- Closes the service opening low in the front wall of a grinding machine's hollow pedestal. It is opened and shut with the fingers and carries only its own weight.
- Positions are from the opening's lower left corner. The opening is 389 mm wide and 167 mm high, in a flat wall, with corners of 10 mm radius.
- Hinge tube at the right: 8 mm outside diameter, 187 mm long, fixed upright against the door's front face. Its axis is 399 mm to the right and 6 mm in front of the wall; it starts 10 mm below the opening.
- Latch bush at the left: a spigot of 11.8 mm diameter enters the door 20 mm to the right and 117 mm up.
- It swings right back, through 188 degrees.
- Room: the floor is 40 mm below the opening, and another hole in the wall begins 26 mm to its left.
- Wet shop with abrasive grit. 20 a year.

The door only has to cover a hole and hang on a tube, so it is a flat sheet that lies on the wall. At 409 x 187 mm it laps the opening by 10 mm on every side, and needs no close fit inside it.

The hinge sets the thickness. The tube's axis stands 6 mm off the wall and its radius is 4 mm, which leaves 2 mm for the sheet. A thicker one would hold the tube out of line with its pivots. The door then weighs 40.9 x 18.7 x 0.2 cm x 7.85 g/cm³ = 1.2 kg, which is light enough for fingers.

A 12 mm hole takes the latch bush's 11.8 mm spigot. The corners are rounded to 3 mm.

I chose S235 because tube and bush are welded on. The laser cuts outline and hole together, so the latch sits true to the hinge edge without any tooling. Paint follows the welding, to cover the joints as well.

CAD program (FreeCAD, mm):

```python
"""Door, seen from the front: x runs right, y up and z out from the wall.

The origin is the middle of the latch hole, in the door's front face: 20 right of the opening's lower left corner, 117 above it and 2 in front of the wall.
DOOR_X, DOOR_Z and LATCH are places on the machine, where that corner lies at x = -75, z = 40 and the wall's face at y = -250.
"""

import FreeCAD as App
import Part
from FreeCAD import Vector

Z = Vector(0, 0, 1)
PED_FRONT = -250
DOOR_X = (-85, 324)
DOOR_Z = (30, 217)
DOOR_T = 2
LATCH = Vector(-55, PED_FRONT - DOOR_T, 157)

door = Part.makeBox(
    DOOR_X[1] - DOOR_X[0],
    DOOR_Z[1] - DOOR_Z[0],
    DOOR_T,
    Vector(DOOR_X[0] - LATCH.x, DOOR_Z[0] - LATCH.z, -DOOR_T),
)
upright = [e for e in door.Edges if e.BoundBox.ZLength > DOOR_T / 2]
door = door.makeFillet(3, upright)
door = door.cut(Part.makeCylinder(12 / 2, DOOR_T, Vector(0, 0, 0), -Z))

result = door
Part.show(result)
```
